We need the slide that closes a live busbar outlet when nothing is plugged in; 32,000 a year. Datum: outlet centre, x along the run, y across.

It moves along y in a chamber 52 x 124.2 mm and 3.5 mm high. The cover above has five slots, 22 (x) by 9 mm, at x = 3 and y = -34.5, -11.5, 11.5, 34.5 (live) and 57.5 (earth). All must be closed at rest and clear when open.

A plastic blade, 4.2 mm thick, comes down at x = -17. Its point enters at y = 50 and its ramp, 11 mm across in 16 mm of depth, ends at y = 39, so it pushes the slide 10.5 mm toward -y. A 3 mm coil spring at x = 20 bears on a fixed tang at y = -19. It is 36 mm long at rest and 25.5 mm open, and returns the slide with 2.3 to 5.4 N. Bars nearby run warm at 690 V.

The slide has to be insulating, flame-retardant and stiff when warm, so it is glass-filled PBT, moulded as a flat plate 3 mm thick, which leaves 0.5 mm of headroom. It is 51.4 mm wide for 0.3 mm of play a side, and 113.1 mm long, so 11 mm of travel remains in the chamber: the stroke and 0.5 mm over.

Four windows, 22 x 9.6 mm, sit 10.5 mm to the +y side of the live slots. At rest the webs beside them, at least 13.4 mm wide, cover each live slot with at least 1.2 mm of overlap. The earth slot needs no window: the slide's end covers it and draws back clear.

The blade drives the end of an open notch 5.6 mm wide, bevelled close to the ramp's slope so that it doesn't ride on a sharp corner. The spring lies inside the plate's thickness in a slot 3.6 mm wide, so it takes no height. The gate is on the -y end, since the side edges slide along the chamber's walls. That end stays 0.5 mm short of the chamber's wall when open, so the gate's stub is trimmed to 0.3 mm at most.

The part in FreeCAD (millimetres):

```python
"""Shutter. Drawn shut. Its end covers the earth slot.
z counts from the trunking's middle plane, so the chamber's floor, the deck, is at 28."""

import FreeCAD as App
import Part
from FreeCAD import Vector

PITCH = 23
POLES = [(n - 1.5) * PITCH for n in range(5)]  # L1, L2, L3, N, PE
LIVE = POLES[:4]
PAD_L = 56
PAD_W = 128
WALL = 2
DECK = 28
JAW_X, SLOT_L, SLOT_W = 3, 22, 9
BLADE_X = -17
BLADE_Y = 46
BLADE_T = 4.2
BLADE_W = 14
SHUTTER_W, SHUTTER_T, STROKE, OVERTRAVEL = PAD_L - 2 * WALL - 0.6, 3, 10.5, 0.5
SPRING_X = 20
SPRING_Y = -19
SPRING_L = 36
SPRING_D = 3


def rounded_plate(x, y, length, width, radius):
    """Plate on the deck, centred on x, y, with rounded corners."""
    box = Part.makeBox(length, width, SHUTTER_T, Vector(x - length / 2, y - width / 2, DECK))
    return box.makeFillet(radius, [e for e in box.Edges if e.BoundBox.ZLength > SHUTTER_T / 2])


end = PAD_W / 2 - WALL
travel, driven = STROKE + OVERTRAVEL, BLADE_Y - BLADE_W / 2 + STROKE
notch_w = BLADE_T + 1.4
spring_w = SPRING_D + 0.6

plate = rounded_plate(0, travel / 2, SHUTTER_W, 2 * end - travel + 0.1, 1)
cuts = [rounded_plate(JAW_X, y + STROKE, SLOT_L, SLOT_W + 0.6, 0.5) for y in LIVE]
# the edge that the guide blade drives
cuts.append(rounded_plate(BLADE_X, driven + end / 2, notch_w, end, 0.5))
cuts.append(Part.makeBox(spring_w, SPRING_L + 4, SHUTTER_T,
                         Vector(SPRING_X - spring_w / 2, SPRING_Y - 4, DECK)))
plate = plate.cut(cuts)

# bevelled to the blade's ramp
x = BLADE_X - notch_w / 2
bevel = Part.Face(Part.makePolygon([
    Vector(x, driven - 1.5, DECK + SHUTTER_T),
    Vector(x, driven + 0.75, DECK),
    Vector(x, driven + 0.75, DECK + SHUTTER_T),
    Vector(x, driven - 1.5, DECK + SHUTTER_T),
])).extrude(Vector(notch_w, 0, 0))

result = plate.cut(bevel).removeSplitter()
Part.show(result)
```
